Two small contacts in a car charging connector tell the car that it is plugged in and how much current it may draw. They carry milliamps, and they must close after the power contacts and open before them.

Measured back from the connector's rim: the car's 3 mm pin must first touch at 18 mm. The housing bore is 4.6 mm at 10, 5.15 at 38 and 5.4 at 42.5, and ends at 46 with a 5.9 mm mouth. The retaining plate at 48 has a 4.8 mm hole. Seal with a 3 x 1.5 O-ring at 42.5. A 0.5 mm² core or a resistor's lead is crimped on at the back.

Rain may reach the front. We use 60,000 a year.

Milliamps need a clean, steady touch more than metal section, so the fingers can be light. I turn the contact from phosphor bronze and silver it.

The mouth stands at 18 mm, which sets the late make and early break. Four fingers, parted by 0.5 mm slits, run 14 mm back. Their tips are bored 2.8 over a 4 mm land, so a 3 mm pin bends each outward by 0.1 mm. Behind the land the bore opens to 3.3, so the fingers touch the pin only at their tips. At 4.3 mm outside, the spread fingers still clear the housing.

The middle is solid, so no water passes through the contact itself. The O-ring sits in a groove 3 mm across and is squeezed by 20% in the 5.4 mm bore. A 7.5 mm collar, 2 mm thick, is trapped between housing and plate. The 2.8 mm barrel passes the plate's hole and has a 1.2 mm bore, 7 mm deep, for the crimp.

The model, in CadQuery:

```python
"""Signal socket."""

from math import copysign, radians, tan
import cadquery as cq

SIGNAL = dict(grip=2.8, relief=3.3, fingers=4.3, ring=3, collar=7.5, barrel=2.8, wire=1.2, mouth=18, slit=0.5)
BORE_END, SLIT_END, SEAT_Z, RING_Z, COLLAR_Z, RETAINER_Z, SOCKET_END = 34, 32, 38, 41.5, 46, 48, 57
LAND = 4
RING_GROOVE = 2
RING_ROOM = 2.4
CRIMP_L = 7


def level(z):
    return cq.Workplane("XY", origin=(0, 0, z))


def turned(*profile):
    """A solid of revolution about z from (diameter, z) corners."""
    return (
        cq.Workplane("XZ")
        .polyline([(d / 2, z) for d, z in profile])
        .close()
        .revolve(360, (0, 0), (0, 1))
    )


def sleeve(bore, d, z0, z1):
    return turned((bore, z0), (d, z0), (d, z1), (bore, z1))


def drilled(d, mouth, end):
    """A hole that ends in the drill's point."""
    return turned((0, mouth), (d, mouth), (d, end), (0, end + copysign(d / 2 / tan(radians(59)), end - mouth)))


way = SIGNAL

mouth, fingers, grip, ring, collar, barrel, wire = (way[k] for k in "mouth fingers grip ring collar barrel wire".split())
body = ring + RING_ROOM - 0.2
slit_l = SLIT_END - mouth

contact = (
    turned((0, mouth), (fingers, mouth), (fingers, SEAT_Z + 0.5), (body, SEAT_Z + 1.5), (body, COLLAR_Z),
           (collar, COLLAR_Z), (collar, RETAINER_Z), (barrel, RETAINER_Z), (barrel, SOCKET_END), (0, SOCKET_END))
    .cut(sleeve(ring, collar, RING_Z, RING_Z + RING_GROOVE))
    .cut(drilled(grip, mouth, BORE_END))
    .cut(turned((0, mouth), (grip + 0.8, mouth), (grip, mouth + 0.4), (0, mouth + 0.4)))
    .cut(level(mouth + LAND).circle(way["relief"] / 2).extrude(slit_l - LAND))
    .cut(drilled(wire, SOCKET_END, SOCKET_END - CRIMP_L))
    .cut(level(mouth).rect(collar, way["slit"]).extrude(slit_l))
    .cut(level(mouth).rect(way["slit"], collar).extrude(slit_l))
)

result = contact
```
